A switch box's door must stay shut while the switch is on. This piece, inside the door, holds on to a moving guard in the box. 3,000 a year, indoors.

Datum: release screw's axis, x sideways, z up; y runs back from 0.25 mm behind the door's bracket.

- Release screw: 6 mm tenon with flats 4.5 mm apart. It turns the piece 12° toward −x, which must free the door.
- Guard: its edge is at x 24.25 and it extends toward +x. Its rear face moves between y 33 and 37. It covers z 60 to 62 while on; when off, its top is at z 57.
- Bracket ledge at z 40 to 41.5: slot from x −17 to 29.5, rear edge at y 2.25. It may take the pull.
- A return spring pulls from x 33, y 7, z 41.
- The door must also latch when closed with the switch on.
- Pull on the guard: 239 N.

The piece must reach back past the guard, catch it sideways and swing clear. A bent plate does this: 2 mm S355, laser-cut, bent once and zinc plated.

The upright part turns on the screw's flats. At z 61 it bends back into a 13.5 mm shank with a barb. The barb's face is at y 37.5, just behind the guard's rearmost position, and overlaps its edge by 5.25 mm. A 12° turn brings the tip to about x 16, well clear of x 24.25.

The nose slopes at 22°, so closing the door pushes the hook aside against its spring.

The bracket's slot takes the pull, leaving 19.5 mm of upright in bending. There the plate is 37.5 mm wide, so the stress is 239 × 19.5/(37.5 × 2²/6) = 186 MPa, about half the yield of S355. The plate also fits the slot's 2.25 mm of depth.

CAD program (CadQuery, mm):

```python
"""Door hook. Its barb stands behind the moving guard in the box; the long ramp lets it latch again while the switch is on"""

import cadquery as cq

PLATE = 2
TENON_HOLE = 6.1
EYE = 3
KEEPER = 41.5
HOOK_W = 16
HOOK_EDGE = 29.5
HOOK_Z = 61
BARB = (7, 37.5)
RELEASE_FLATS = 4.5

(depth, y), back, root = BARB, 9, 20
top = HOOK_Z + PLATE / 2

# Bent strip; the inside radius is one thickness
strip = (
    cq.Workplane("YZ")
    .workplane(offset=back)
    .moveTo(0, KEEPER)
    .lineTo(0, top - 2 * PLATE)
    .tangentArcPoint((2 * PLATE, top), relative=False)
    .lineTo(root, top)
    .lineTo(root, top - PLATE)
    .lineTo(2 * PLATE, top - PLATE)
    .tangentArcPoint((PLATE, top - 2 * PLATE), relative=False)
    .lineTo(PLATE, KEEPER)
    .close()
    .extrude(HOOK_EDGE - back)
)

# Upright plate with the double-D tenon hole and the eye
double_d = (
    cq.Workplane("XZ")
    .circle(TENON_HOLE / 2)
    .extrude(-PLATE)
    .intersect(cq.Workplane("XY").box(RELEASE_FLATS + 0.1, 4 * PLATE, 2 * TENON_HOLE))
)
eye = cq.Workplane("XZ").center(3, 20).circle(EYE / 2).extrude(-PLATE)
plate = (
    cq.Workplane("XZ")
    .polyline([(-HOOK_W / 2, 0), (HOOK_W / 2, 0), (HOOK_EDGE, 30), (HOOK_EDGE, 56), (back, 56), (-HOOK_W / 2, 48)])
    .close()
    .extrude(-PLATE)
    .union(cq.Workplane("XZ").circle(HOOK_W / 2).extrude(-PLATE))
    .cut(double_d)
    .cut(eye)
)

# Arm with the barb and its ramp
arm = (
    cq.Workplane("XY", origin=(0, 0, HOOK_Z))
    .polyline([
        (back, root), (HOOK_EDGE - depth, root), (HOOK_EDGE - depth, y), (HOOK_EDGE, y), (HOOK_EDGE, y + 1.5),
        (21, 60), (17, 60), (back, y + 4),
    ])
    .close()
    .extrude(PLATE / 2, both=True)
)

result = plate.union(strip).union(arm)
```
